The mast rollers on our stacker run in steel channels, and something on the end of each roller's axle has to do two jobs: keep the roller on, and slide on the channel's web when the load pushes sideways.

The roller is 24 wide with a 40 bore. Its inner ring reaches out to 55.7 mm diameter, and beyond that the outer ring turns. The axle stops 1.2 short of the roller's outer face and has an M6 thread in its end. From that face to the web there are 6 mm, and we want about 0.5 of play left.

Worst side thrust is 4.2 kN, from the rated load standing 100 mm off centre. Sliding speed is up to 85 mm/s on greased, unpainted steel. Eight a truck, 2,400 a year.

Greased sliding on bare steel, slow and under load, suits phosphor bronze, which wears before the channel does. The part is a plain disc turned from bar.

At 50 mm diameter it covers most of the inner ring and stays clear of the outer ring that turns. It is 5.5 thick, which leaves the 0.5 mm of play. Because the axle stops short, the disc clamps the inner ring and not the axle's end.

One countersunk M6 screw holds it. The countersink is deep enough to put the head 0.6 below the rubbing face, so the disc can wear by that much before steel touches steel. Its mouth is 14.6 wide, and the outer edge has a 1 mm chamfer so that it rides over grease and dirt. That leaves about 1,640 mm² of face: 4.2 kN is 2.6 MPa, which is light for greased bronze.

The model, in CadQuery:

```python
"""Thrust pad. Holds a guide roller on its stub and takes the side thrust on the channel's web"""

import cadquery as cq

PAD_D, PAD_T = 50, 5.5
CLEAR = {3: 3.4, 4: 4.5, 5: 5.5, 6: 6.6, 8: 9, 10: 11, 12: 13.5, 16: 17.5}  # ISO 273

PAD_SINK_D, PAD_SINK = 13.44, 0.6  # ISO 10642 M6, below the rubbing face

mouth = PAD_SINK_D + 2 * PAD_SINK
pad = (
    cq.Workplane("XY")
    .circle(PAD_D / 2)
    .extrude(PAD_T)
    .faces(">Z")
    .chamfer(1)
    .faces(">Z")
    .workplane(origin=(0, 0, PAD_T))
    .cskHole(CLEAR[6], mouth, 90)
)

result = pad
```
